Each side arm of a survey multicopter is a 30 mm tube inside two thin plastic skins, and this part joins the skins to the tube near the fuselage. Heights are from the tube's axis. The upper skin's inside is 30.6 mm above, and falls 1 degree toward the fuselage. The lower skin's inside is 68.2 mm below, and falls 5.4 degrees the same way. Both are held there by a 2.9 mm thread-forming screw, 9.5 mm long, square to the skin on the arm's centreline. The skins' rims meet 47.2 mm below the axis, where the inside is 40.8 mm to each side; they must stay in line there. The tube's end is free when the part is fitted. Loads are rotor wash and handling, outdoors up to 40 °C. The build takes 120 a year.

Skins that meet at odd angles, in a quantity of 120, suit PA12 powder printing, which needs no tool and doesn't mind posts that lean.

The core is a closed ring 12 mm wide and 33 mm outside. Its 30.2 mm bore slides over the tube's free end with 0.1 mm a side for adhesive, so the tube needs no holes here. Powder printing holds such a bore only to about 0.3 mm, so a tight one is reamed to 30.2 mm before it is bonded; in a loose one the adhesive fills the gap.

A 7.5 mm post rises from the ring to the upper skin and another stands over the lower one. Each ends 0.1 mm short of its skin, square to it, with a 2.3 mm pilot hole 10 mm deep for the screw.

A flat strut, 8 mm wide and 2.4 mm thick, links the ring to the lower post. Two more reach out to the rims and end 0.7 mm inside the skin. If a rim is pushed in, it meets the strut before the joint opens visibly. The load is light, so the struts are thin webs and not a full bulkhead.

CAD program (build123d, mm):

```python
"""Arm former, drawn in its arm's frame: x runs from the rotor's axis toward the fuselage, z up from the tube's axis, and the part stands at x = 516.

The white shell is the upper skin, and the keel is the underside of the lower, dark one.
"""

import math
from build123d import *

ROTOR_RADIUS = 800  # the three forward rotors, evenly spaced round the origin
FORK_Y, REAR_REACH, TAIL_REACH = 370, 620, 510  # the three rear arms leave the spine at one point
ARM_HEADINGS = (90, 150, 210, 270, 330, 30)  # rotor to fuselage: front, port front, port rear, tail, starboard rear, starboard front
REAR_LIFT, TAIL_LIFT = 22, -94  # the tail rotor turns well under the discs of its two neighbours, and behind their arms
SPAR_Z = 478
ARM_HALF, ARM_TOP, ARM_RIM, ARM_KEEL = (25.5, 0.032), (41, -0.018), (7, -0.105), (38, -0.095)  # on the rotor's axis, and slope; the rim parts white from dark, and the keel's first number is the x from which it falls from the pod's floor
SKIN_WALL = 1.2
SHELL_WALL = 1.1
STERN_Z, STERN_FLAT, STERN_RISE = 424, 110, 505  # the stern's keel: its height, and how far out it starts and ends to rise
TAIL_KNEE = 190
TAIL_RIM = (340, 68)
FORMER_X, FORMER_WIDTH, FORMER_WALL, FORMER_PLAY = (400, 516, 440), 12, 2.4, 0.1  # in the front, side and rear arms
POD_BOTTOM = -24
SPAR_D = 30
TAIL_CLAMPS = (450, 650, 720)
CROWN_Z, CROWN_HALF, CROWN_Y, CROWN_SLOPES = 543, 32, (-60, 225), (135, 240, 190)  # the roof's flat top, and how far it falls away: aside, ahead, aft
PILOT_2_9 = 2.3
UP = (0, 0, 1)
PORT = (1, 0, 0)
SIDES = (1, -1)
CUT = Mode.SUBTRACT


def bosses(d, length, starts, along=UP, mode=Mode.ADD):
    add([Solid.make_cylinder(d / 2, length, Plane(start, z_dir=along)) for start in starts], mode=mode)


def holes(d, depth, starts, along=UP):
    bosses(d, depth, starts, along, CUT)


def facing(point, way):
    """The place of a part whose z axis points that way."""
    return Plane(point, z_dir=way).location


def truss(struts, width):
    """Round-ended struts between pairs of points."""
    with BuildSketch() as sketch:
        for a, b in struts:
            SlotCenterPoint(((a[0] + b[0]) / 2, (a[1] + b[1]) / 2), b, width)
    return sketch.sketch


def ease(t):
    """Rises smoothly from 0 to 1."""
    t = min(1, max(0, t))
    return t * t * (3 - 2 * t)


REACHES = (ROTOR_RADIUS, ROTOR_RADIUS, REAR_REACH, TAIL_REACH, REAR_REACH, ROTOR_RADIUS)
LIFTS = (0, 0, REAR_LIFT, TAIL_LIFT, REAR_LIFT, 0)
ARMS = [Pos(0, FORK_Y * (lift != 0), SPAR_Z + lift) * Rot(0, 0, heading) * Pos(-reach, 0, 0) for reach, lift, heading in zip(REACHES, LIFTS, ARM_HEADINGS)]


def along(line, x):
    return line[0] + line[1] * x


def on_plate(k, x, y):
    """A point of arm k, in plan."""
    point = (ARMS[k] * Pos(x, y)).position
    return point.X, point.Y


def rim_line(k):
    """The rim of arm k, seen from its side."""
    start = [(-200, ARM_RIM[0]), (0, ARM_RIM[0])]
    if k == 3:
        return [*start, (TAIL_KNEE, along(ARM_RIM, TAIL_KNEE)), TAIL_RIM, (REACHES[k] + 100, TAIL_RIM[1])]
    return [*start, (REACHES[k] + 100, along(ARM_RIM, REACHES[k] + 100))]


def rim_z(k, x):
    (x0, z0), (x1, z1) = next(run for run in zip(rim_line(k), rim_line(k)[1:]) if x <= run[1][0] or run[1] == rim_line(k)[-1])
    return z0 + (z1 - z0) * (x - x0) / (x1 - x0)


STERN_SLOPE = (SPAR_Z + REAR_LIFT + POD_BOTTOM - STERN_Z) / (STERN_RISE - STERN_FLAT)


def keel_z(x):
    return POD_BOTTOM + ARM_KEEL[1] * (x - ARM_KEEL[0])


def keel_seat(k, x):
    """The plane of an arm's keel, in the arm's frame."""
    if not LIFTS[k]:
        return Plane((x, 0, keel_z(x)), z_dir=(ARM_KEEL[1], 0, -1))
    aside, y = on_plate(k, x, 0)
    return Plane(ARMS[k].inverse() * facing((aside, y, STERN_Z + STERN_SLOPE * (abs(aside) - STERN_FLAT)), (math.copysign(STERN_SLOPE, aside), 0, -1)))


ARM_FRAMES = [Plane(arm) for arm in ARMS]


def roof_z(x, y):
    """The top of the white shell: the arms' flat tops, which run up into a dome with a flat crown."""
    z = SPAR_Z + along(ARM_TOP, ROTOR_RADIUS - math.hypot(x, y))
    for k, end in ((2, 600), (3, TAIL_CLAMPS[0] + 25)):
        run, aside, _ = ARM_FRAMES[k].to_local_coords(Vector(abs(x), y))
        z += (SPAR_Z + LIFTS[k] + along(ARM_TOP, run) - z) * ease((end - run) / (end - 160)) * ease((120 - abs(aside)) / 70)
    aside, ahead, aft = (max(0, run) / reach for run, reach in zip((abs(x) - CROWN_HALF, CROWN_Y[0] - y, y - CROWN_Y[1]), CROWN_SLOPES))
    return z + (CROWN_Z - z) * ease(1 - math.hypot(aside, ahead + aft) ** 1.4)


def roof_seat(x, y):
    """The plane that touches the white shell over that point."""
    return Plane((x, y, roof_z(x, y)), z_dir=(roof_z(x - 1, y) - roof_z(x + 1, y), roof_z(x, y - 1) - roof_z(x, y + 1), 2))


k = 1

x, middle = FORMER_X[k], -LIFTS[k]
top = Plane(ARMS[k].inverse() * roof_seat(*on_plate(k, x, 0)).offset(-SHELL_WALL - FORMER_PLAY).location)
keel = keel_seat(k, x).offset(-SKIN_WALL - FORMER_PLAY)
ends = [(side * (along(ARM_HALF, x) - SKIN_WALL - 4.7), rim_z(k, x)) for side in SIDES if k] + [(0, keel.origin.Z + 8)]
with BuildPart() as part:
    extrude(Plane.YZ.offset(x) * truss([((0, middle), end) for end in ends], 8), FORMER_WALL / 2, both=True)
    bosses(SPAR_D + 3, FORMER_WIDTH, [(x - FORMER_WIDTH / 2, 0, middle)], PORT)
    for seat, length in ((top, top.origin.Z - middle - SPAR_D / 2 + 2), (keel, 13)):
        bosses(7.5, length, [seat.origin], -seat.z_dir)
        holes(PILOT_2_9, 10, [seat.origin], -seat.z_dir)
    holes(SPAR_D + 2 * FORMER_PLAY, 2 * FORMER_WIDTH, [(x - FORMER_WIDTH, 0, middle)], PORT)

result = part.part
```
